Brass hubs with belt pulleys and gears turn slowly on fixed pins in a roof leaf that opens to the rain. Each pin stands on a 6 mm aluminium plate with one M5 thread and carries a hub with a 12 mm bore, 46 mm long, which needs about 0.3 mm of end play. Belt tension and gear mesh have to be set at assembly by moving the hub's axis about 1 mm either way. The belts pull with up to 200 N, 36 mm above the plate. From 46 to 52 mm above the plate, some hubs are surrounded by a turning part with a 22 mm hole. Yearly need: 1,600.

The pin can do the adjusting itself. Its screw hole is 1 mm off centre, so turning the pin about its screw moves the hub's axis on a 1 mm circle. This saves slots and sliding plates. A 2.5 mm hole in the head takes a pin to turn it by, before the screw is tightened.

The journal is 11.95 mm, which gives the hub 0.05 mm of clearance, and 46.3 mm long for the end play. The 20 mm head keeps the hub on and stays 1 mm inside the 22 mm hole. At 49.5 mm overall, an M5 x 55 screw enters the plate by 5.5 mm.

The belt tips the pin with 200 x 36 = 7.2 N m. A screw force of about 4 kN, 4.5 mm from the nearer edge of the foot, resists 18 N m.

It is turned from 303, which machines well and resists rain. The two off-centre holes are drilled in a jig.

The model, in CadQuery:

```python
"""Axle. Its foot stands on the plate's face at z = -14, and its head is up."""

import cadquery as cq

PLATE_T = 6
LEAD_IN = 0.5
LEAF_T = 2
LEAF_Z = (-22, 6)
BED_Z = LEAF_Z[0] + LEAF_T + PLATE_T
HUB_TOP = 32
AXLE_D, AXLE_HEAD, AXLE_PLAY, AXLE_L = 11.95, 20, 0.3, 49.5
AXLE_THROW, AXLE_PIN = 1, (-7.5, 2.5)  # the screw is off centre: turned by its pin hole, an axle sets the belt or the mesh
CLEAR = {3: 3.4, 4: 4.5, 5: 5.5, 6: 6.6, 8: 9}


def turned(profile):
    """A body of revolution about z from (diameter, z) points."""
    points = [(d / 2, z) for d, z in profile]
    return cq.Workplane("XZ").polyline(points).close().revolve(360, (0, 0, 0), (0, 1, 0))


AXLE_PROFILE = [(AXLE_D - 2 * LEAD_IN, BED_Z), (AXLE_D, BED_Z + LEAD_IN), (AXLE_D, HUB_TOP + AXLE_PLAY), (AXLE_HEAD, HUB_TOP + AXLE_PLAY), (AXLE_HEAD, BED_Z + AXLE_L)]

axle = (
    turned([(0, BED_Z), *AXLE_PROFILE, (0, BED_Z + AXLE_L)])
    .faces(">Z")
    .workplane(origin=(0, 0, 0))
    .moveTo(AXLE_THROW, 0)
    .hole(CLEAR[5])
    .moveTo(AXLE_PIN[0], 0)
    .hole(AXLE_PIN[1])
)

result = axle
```
